Both ends of a mobile robot's upper body need a removable cover. Measure from the body's centre and the top of its floor plate. The plate is 6 mm thick; its end is an arc of 282.8 mm radius about a point 11 mm from the centre, cut off at 240 mm to each side. Side panels with outer faces at ±243 mm reach out to 152 mm from the centre, but up to a height of 30 mm only to 118 mm, which leaves room for rivets. A deck lies 236 mm above the floor and ends at 198 mm. The cover must close the gap between these, and draw off endwise by hand. A toggle latch on each panel, 101 mm out and 23 mm up, pulls on a catch plate riveted to the cover; the latch's line drops 22° outward, and the two 3 mm rivets sit 30 mm along it, 12 mm apart. Two lugs, glued inside the cover's end wall 14° to each side of its middle, rest on the floor plate and carry the cover's nose. People will brush and knock against the cover indoors. The yearly need is 100, and money for tools is short.

A skin half a metre wide, at 100 a year, suits thermoforming: one cheap tool and 3 mm ABS, which takes knocks. The 3 mm is the formed wall. Closed above and below for the tool, the form has about 2.4 times the area of its 502 x 241 mm mouth, so the sheet must start about 7 mm thick; a 3 mm sheet would end near 1.3 mm.

The cover leaves both the tool and the robot endwise, so its side wings close in by 3° toward the nose. At their open edge, 114 mm from the centre, they stand 251 mm out and overlap the side panels by up to 38 mm, and by 4 mm where these are cut back.

The end wall has an outside radius of 286 mm. Its inside, 283 mm, fits round the floor's edge with 0.2 mm to spare as drawn. Formed ABS of this width can stray by more: a radius 0.5 mm too small stops the cover about 0.6 mm short of home. The lower rim hangs 5.5 mm below the floor's top and so hides nearly all of the plate's edge. The upper rim stops 0.5 mm under the deck.

From 197 mm outward, just inside the deck's end, the roof falls at 32°. The part below the deck needs no roof and stays open. A 16 mm radius rounds the roof's edge, and 6 mm the creases beside the wings. Four 3.2 mm holes for the catches' rivets are drilled after forming, each pair marked from its closed latch with the cover pushed home, then drilled about 0.5 mm further out along the latch's line. Drilled on the marks, the catches would leave the closed latches slack; so placed, they let the latches pull the cover tight.

CAD program (FreeCAD, mm):

```python
"""Upper cover, drawn at the +x end. z = 0 is its lower rim, 5.5 mm below the floor's top."""

import math
import FreeCAD as App
import Part
from FreeCAD import Vector

POST_H = 236
NOSE, COVER_R, COVER_EDGE, COVER_Y, COVER_DRAFT = 297, 286, 114, 251, 3
COVER_DROP, COVER_WALL, COVER_SLOPE, COVER_BLEND, COVER_CREASE, SLOPE_X = 5.5, 3, 32, 16, 6, 197
COVER_H = COVER_DROP + POST_H - 0.5
COVER_X = NOSE - COVER_R  # the axis of its round
LATCH_X = 101
LATCH_Z = 23
LATCH_ANGLE = 22
CATCH_RIVETS = [(30, y) for y in (-6, 6)]


def polar(r, degrees):
    return r * math.cos(math.radians(degrees)), r * math.sin(math.radians(degrees))


SIDES = (-1, 1)  # near and far


def catch_place(side):
    """A catch plate on a cover's drafted wing, in line with its latch."""
    along, out = Vector(*polar(1, -side * COVER_DRAFT)), Vector(*polar(1, side * (90 - COVER_DRAFT)))
    run, fall = polar(1, LATCH_ANGLE)
    origin = Vector(COVER_EDGE, side * COVER_Y, COVER_DROP + LATCH_Z) + along * (LATCH_X - COVER_EDGE)
    x_dir = along * run - Vector(0, 0, fall)
    return App.Placement(origin, App.Rotation(x_dir, out.cross(x_dir), out, "ZXY"))


def cover_body(inset=0, margin=0):
    """The solid that the cover's outside encloses, or with an inset its inside."""
    r = COVER_R - inset
    x = COVER_X + 0.2 * COVER_R
    y = math.sqrt(r**2 - (x - COVER_X)**2)
    start, end = Vector(x, -y, -20), Vector(x, y, -20)
    arc = Part.Arc(start, Vector(COVER_X + r, 0, -20), end).toShape()
    chord = Part.LineSegment(end, start).toShape()
    body = Part.Face(Part.Wire([arc, chord])).extrude(Vector(0, 0, 2 * COVER_H))

    above = Part.makeBox(1000, 1000, 1000, Vector(SLOPE_X - 500, -500, COVER_H - inset))
    above.rotate(Vector(SLOPE_X, 0, COVER_H), Vector(0, 1, 0), COVER_SLOPE)
    body = body.cut(above)
    body = body.makeFillet(COVER_BLEND - inset, [e for e in body.Edges if type(e.Curve) == Part.Ellipse])

    # the drafted wings
    wing = [(x, COVER_Y - inset - (x - COVER_EDGE) * math.tan(math.radians(COVER_DRAFT))) for x in (COVER_EDGE - margin, NOSE + 10)]
    points = [Vector(x, -y, -margin) for x, y in wing] + [Vector(x, y, -margin) for x, y in wing[::-1]]
    wings = Part.Face(Part.makePolygon(points + points[:1])).extrude(Vector(0, 0, COVER_H + 2 * margin))
    body = body.common(wings)

    # the upright edges where the wings meet the round
    creases = [
        e for e in body.Edges
        if type(e.Curve) == Part.Line
        and COVER_EDGE + 1 < e.CenterOfMass.x < SLOPE_X
        and abs(e.CenterOfMass.z - COVER_H / 2) < 1
    ]
    return body.makeFillet(COVER_CREASE - inset, creases)


cover = cover_body().cut(cover_body(COVER_WALL, 5))

holes = []
for side in SIDES:
    place = catch_place(side)
    inward = place.Rotation.multVec(Vector(0, 0, -1))
    for x, y in CATCH_RIVETS:
        holes.append(Part.makeCylinder(3.2 / 2, COVER_WALL + 2, place.multVec(Vector(x, y, 1)), inward))

result = cover.cut(holes)
Part.show(result)
```
